Four suction cups on a swinging bar share one vacuum hose. Design the block that splits the line, as light as is sensible, since it swings 29 times a minute.

It sits against one face of a 25 mm square bar. Two M6 screws, 40 mm apart, straddle the bar and pull the block on to it; they enter the block by up to 15 mm. Datum: the point midway between the screws on that seat.

All five hoses use push-in fittings with a G1/8 thread 6 mm long and a 13 mm hexagon. Two cups lie to each side of the block, so two hoses leave each way along the bar; the supply comes in square to the bar. The vacuum is 0.6 bar, and the hoses have a bore of about 5 mm. 20 a year.

One drilled gallery with short cross-holes joins everything, so no passage needs a plug. In a 70 x 30 x 40 mm block of 6061-T6, an 8.8 mm hole runs 55 mm in from one end. That is the tapping size for G1/8, so the supply fitting screws into its mouth. The bore is wider than the hoses and doesn't throttle them.

Two ports on each side meet the gallery, 28 mm apart, so the 13 mm hexagons can be turned. Their axes lie 29 mm above the seat. The M6 holes end about 19.5 mm up, which leaves 5 mm of metal below the gallery.

The block is sawn from flat bar, then drilled and tapped. Solid, it would weigh 84 cm³ x 2.7 = 0.23 kg; steel would be nearly three times as heavy.

The model, in OpenSCAD:

```openscad
// Manifold.

$fn = 96;
eps = 0.01;

SIDES = [-1, 1];  // both ways from the middle
G18 = [9.73, 0.907];
BAR_CLAMP_SCREWS = 40;
MANIFOLD = [70, 30, 40];
GALLERY_Z = 29;
MANIFOLD_PORTS = [-14, 14];
GALLERY_L = MANIFOLD[0] / 2 - MANIFOLD_PORTS[0] + 6;

// A hole up from the origin; a blind one ends in the drill's point.
module hole(d, depth, tip = false) {
    rotate_extrude()
        polygon([
            [0, -eps],
            [d / 2, -eps],
            [d / 2, depth],
            [0, depth + (tip ? 0.3 * d : 0)]
        ]);
}

PITCH = 1;  // M6, ISO 261 coarse

function tap_drill(d, pitch) = round((d - pitch + 0.001) * 10) / 10;

// A blind thread, drilled three pitches deeper.
module tapped(d, depth, pitch = PITCH) {
    hole(d, depth);
    hole(tap_drill(d, pitch), depth + 3 * pitch, tip = true);
}

length = MANIFOLD[0];
width = MANIFOLD[1];

difference() {
    translate([-length / 2, -width / 2, 0])
        cube(MANIFOLD);

    translate([length / 2, 0, GALLERY_Z])
        rotate([0, -90, 0]) {
            hole(tap_drill(G18[0], G18[1]), GALLERY_L, tip = true);
            hole(G18[0], 8);
        }

    for (s = SIDES)
        translate([s * BAR_CLAMP_SCREWS / 2, 0, 0])
            tapped(6, 15);

    for (x = MANIFOLD_PORTS) {
        // the port drill runs right through, across the gallery
        translate([x, width / 2, GALLERY_Z])
            rotate([90, 0, 0])
                hole(tap_drill(G18[0], G18[1]), width + eps);
        for (s = SIDES)
            translate([x, s * width / 2, GALLERY_Z])
                rotate([s * 90, 0, 0])
                    hole(G18[0], 8);
    }
}
```
